This is the slotted screwdriver in the middle of three tools that fold on one axle of a pocket tool. Riders use it on small adjusting screws.

- The tip fits slots for a 0.6 x 3.5 mm blade and passes the torque test of ISO 2380 for that size.
- Everything is measured from the axle's centre, with x along the folded frame.
- The axle is 5.8 mm thick. Keyed washers of 12 mm stand 3.5 mm apart on both sides of the tool, and friction on them holds it.
- The tip is at least 45 mm from the axle.
- Folded, it rests on a round stop of 9 mm diameter at x = 33.5, y = -0.7.
- At x = 67 the eyes of other tools fill a radius of 6.5 mm.
- Rain and sweat reach it.
- Yearly need: 100,000.

Round bar of 3.5 mm has the blade's width from the start, so only the two broad faces need work. They are ground after hardening, each at 10 degrees to the axis, down to 0.6 mm at the tip. The taper is about 8 mm long and runs out in the round shank.

The other end is curled soft on a mandrel through 280 degrees to a 6.1 mm bore, which turns on the axle with 0.3 mm of play. The eye is as thick as the bar, so it fills the space between the washers without facing.

The shank leaves the eye on a tangent and so lies over the stop. With a reach of 59.5 mm, the thin tip still passes the far eyes by about 3 mm. The steel is 42CrMo4, hardened for the blade's corners and nickel plated.

The part in FreeCAD (millimetres):

```python
"""Flat driver."""

from math import radians, tan

import FreeCAD as App
import Part
from FreeCAD import Vector

size, reach = 3.5, 59.5
EYE_BORE, EYE_WRAP = 6.1, 280  # the tail ends clear of the shank
BLADE_T, BLADE_ANGLE = 0.6, 10  # ISO 2380, 0.6 x 3.5

eye_radius = EYE_BORE / 2 + size / 2  # Of the bar's centre line.

# The shank runs along x and leaves the eye on a tangent.
circle = Part.makeCircle(size / 2, Vector(0, eye_radius, 0), Vector(1, 0, 0))
section = Part.Face(Part.Wire(circle))
shank = section.extrude(Vector(reach, 0, 0))
eye = section.revolve(Vector(0, 0, 0), Vector(0, 0, 1), EYE_WRAP)
driver = shank.fuse(eye).removeSplitter()

taper = size / 2 / tan(radians(BLADE_ANGLE))
for s in (1, -1):
    edge, back = s * BLADE_T / 2, s * (BLADE_T + size) / 2
    points = [
        Vector(reach + x, eye_radius + y, -size)
        for x, y in [(0, edge), (0, back), (-taper, back), (0, edge)]
    ]
    wedge = Part.Face(Part.makePolygon(points)).extrude(Vector(0, 0, 2 * size))
    driver = driver.cut(wedge)

result = driver
Part.show(result)
```
